Design the plate that closes a front wheel's open gearbox and carries its motor; two a year. It stands parallel to a chassis plate, 32 away. Places are (toward the motor, up) in mm from the floor under the wheel axle.

Axle at (0, 76.2) and gear shaft at (28.7, 104.9) each run in a flanged bearing: 22 outside, 7 wide, 1.5 flange on the wheel side. The motor, 1.3 kg, sits at (57.5, 133.7): 19 pilot, two M5 threads 50.8 apart, square to the line of shafts. Chassis screws, M5, arrive at (-38, 112), (8, 160), (88, 106); 6 mm dowels at (-38, 95), (72, 92). Round the axle come an encoder on two M3, 34 apart, square to the line of shafts, and a bearing retainer on three M3, on a 35 circle: two at 68 degrees either side of the line toward the gear shaft, one straight away from it.

Gear teeth push with up to 880 N, and the wheel thrusts sideways with about 100 N. Stay above the line from (-205, 127) to (15, 14), which clears a field barrier.

The bearings set the thickness. Behind its flange each has 5.5 of body, so a 6 mm plate supports all of it. Even 880 N on one seat is only 880 / (22 × 5.5) = 7 MPa, so 5052-H32 is strong enough.

The outline is cut by laser. The two bearing seats, the motor's pilot hole and the dowel holes are then made in one set-up, because both gear centres of 40.64 depend on them. The seats are 0.01 under the bearings' 22 for a light press.

The chassis screws come from the far side, so their three holes are tapped M5 here and need no nuts. Encoder and retainer holes are tapped M3. The motor's pilot hole is 19.2.

The lower edge follows the barrier line and rounds off at 25 radius under the axle. Forward the plate runs out along that taper to 125 from the axle. Two 6.6 holes above the axle take a tie for the encoder's cable.

CAD program (build123d, mm):

```python
"""Front gearbox plate. x runs from the axle toward the motor, y up from the floor."""

import math
from build123d import *

THICK = 6
CLEAR = {3: 3.4, 4: 4.5, 5: 5.5, 6: 6.6, 8: 9}  # clearance holes
SMALL_BEARING = (22, 7, 25, 1.5)  # F608
SMALL_SEAT = SMALL_BEARING[0] - 0.01
BELLY = 127
VEE_FRONT = 205
VEE_TIP = (15, 14)
VEE_R = 25
WHEEL_R = 76.2
MODULE = 1.27
PINION_TEETH = 14
GEAR_TEETH = 50
GEAR_CENTRES, GEAR_SLOPE = MODULE * (PINION_TEETH + GEAR_TEETH) / 2, 45
GEARBOX_NOSES = (125, 62)
GEARBOX_POSTS = ((-38, 112), (8, 160), (88, 106))  # from the axle toward the motor, and height
GEARBOX_DOWELS, DOWEL = ((-38, 95), (72, 92)), (6, 45)  # they locate this plate on the chassis plate
TIE_HOLES = ((-10, 135), (4, 135))  # for the tie that holds the encoder's cable to the plate
RETAINER_BOLTS = 35
RETAINER_ANGLES = (-68, 68, 180)
DRIVE_MOTOR_PILOT = 19
DRIVE_MOTOR_BOLTS = 50.8
ENCODER_BOLTS = 34


def polar(radius, angle, centre=(0, 0)):
    return centre[0] + radius * math.cos(math.radians(angle)), centre[1] + radius * math.sin(math.radians(angle))


def circle_of(diameter, count, start=0):
    return [polar(diameter / 2, start + k * 360 / count) for k in range(count)]


def around(centre, offsets):
    return [(centre[0] + u, centre[1] + v) for u, v in offsets]


def retainer_screws(line=0):
    return [polar(RETAINER_BOLTS / 2, line + angle) for angle in RETAINER_ANGLES]


def rounded_path(corners, close):
    """Lines and arcs through corners (x, y) or (x, y, radius)."""
    points, stops = [Vector(c[0], c[1]) for c in corners], []
    for k, (point, corner) in enumerate(zip(points, corners)):
        if len(corner) < 3:
            stops.append([point])
            continue
        back, on = (points[k - 1] - point).normalized(), (points[(k + 1) % len(points)] - point).normalized()
        half = math.acos(back.dot(on)) / 2
        leg = corner[2] / math.tan(half)
        stops.append([point + back * leg, point + (back + on).normalized() * (corner[2] / math.sin(half) - corner[2]), point + on * leg])
    edges = [Edge.make_three_point_arc(*stop) for stop in stops if len(stop) == 3]
    return edges + [Edge.make_line(a[-1], b[0]) for a, b in zip(stops, stops[1:] + stops[:close]) if (a[-1] - b[0]).length > 1e-6]


def outline(*corners, mode=Mode.ADD):
    """In a sketch: a polygon whose corners may have a radius."""
    add(Face(Wire(rounded_path(corners, True))), mode=mode)


def holes(diameter, centres):
    """In a sketch: round holes."""
    with Locations(*centres):
        Circle(diameter / 2, mode=Mode.SUBTRACT)


nose = GEARBOX_NOSES[0]

motor = polar(2 * GEAR_CENTRES, GEAR_SLOPE, (0, WHEEL_R))
rise = (BELLY - VEE_TIP[1]) / (VEE_FRONT + VEE_TIP[0])
with BuildPart() as plate:
    with BuildSketch():
        outline((-nose, VEE_TIP[1] + (nose + VEE_TIP[0]) * rise, 8), (*VEE_TIP, VEE_R), (100, 98, 12), (100, 150, 20), (65, 175, 20), (0, 175, 15), (-nose, 120, 8))
        holes(SMALL_SEAT, [polar(k * GEAR_CENTRES, GEAR_SLOPE, (0, WHEEL_R)) for k in (0, 1)])
        holes(DRIVE_MOTOR_PILOT + 0.2, [motor])
        holes(CLEAR[5], around(motor, circle_of(DRIVE_MOTOR_BOLTS, 2, GEAR_SLOPE + 90)))
        holes(5, GEARBOX_POSTS)  # tapped M5
        holes(3, around((0, WHEEL_R), circle_of(ENCODER_BOLTS, 2, GEAR_SLOPE + 90) + retainer_screws(GEAR_SLOPE)))  # tapped M3
        holes(DOWEL[0], GEARBOX_DOWELS)
        holes(CLEAR[6], TIE_HOLES)
    extrude(amount=THICK)

result = plate.part
```
